Clean air leaves a robot vacuum's dustbin through a window in its rear wall, and must cross to the well that holds the bin without drawing in outside air at 4,000 Pa. With x to the right of the robot's centre and heights from the floor, the window spans x = −32 to 74 and 25 to 56 high. The bin's rear wall is flat from about x = −35 to 94, with a rounded corner at the left, and from 21.2 to 60 high. Round the window it is sunk by 0.4 mm, from x = −35 to 77 and from 22.6 to 59.2 high.

The well's wall is parallel to it, 1.33 mm away with the bin home; both lean 1° from upright. The well's outlet spans x = −28 to 54 and 22 to 36 high; up to 25 a sill on the chassis fills it, flush with the well's wall, and backs the seal there. The bin drops in from above and lifts out every few days. This seal is needed 30,000 times a year.

The foam has to fill a gap that two large mouldings set between them, and let the bin slide past. I cut a frame from 2.2 mm sheet and bond it to the well, where it stays put when the bin is emptied. On the outer millimetre or so of the web, the gap of 1.33 mm squeezes it by 0.87 mm, or 40%. The rest bears in the bin's recess, where the gap is 1.73 mm and the squeeze 0.47 mm, or 21%. That leaves room for error in both walls.

The opening equals the window, 106 by 31 mm, so the seal doesn't narrow the flow. The web is 4 mm wide at the sides and top and 3.4 mm below. That brings it to 60 mm at the top, where the bin's wall ends, and to 21.6 mm at the bottom. At the left its last millimetre laps over the rounded corner, where it is squeezed less.

With walls that lean only 1°, it would take 0.87/tan 1° = 50 mm of lift to free the foam, but the bin's lower edge passes it after 39 mm. It therefore rubs all the way, and is a wear part.

The part in CadQuery (millimetres):

```python
"""Outlet gasket, drawn lying flat: x is the robot's, y is the height from the floor, and z runs from the bin's side to the well's."""

import cadquery as cq

BIN_WINDOW = (-32, 74, 25, 56)  # x0, x1, z0, z1


def prism(x0, x1, y0, y1, height, radius):
    return (
        cq.Workplane("XY", origin=((x0 + x1) / 2, (y0 + y1) / 2, 0))
        .rect(x1 - x0, y1 - y0)
        .extrude(height)
        .edges("|Z")
        .fillet(radius)
    )


OUTLET_GASKET_T = 2.2

x0, x1, low, high = BIN_WINDOW
gasket = prism(x0 - 4, x1 + 4, low - 3.4, high + 4, OUTLET_GASKET_T, 2).cut(
    prism(x0, x1, low, high, OUTLET_GASKET_T, 1)
)

result = gasket
```
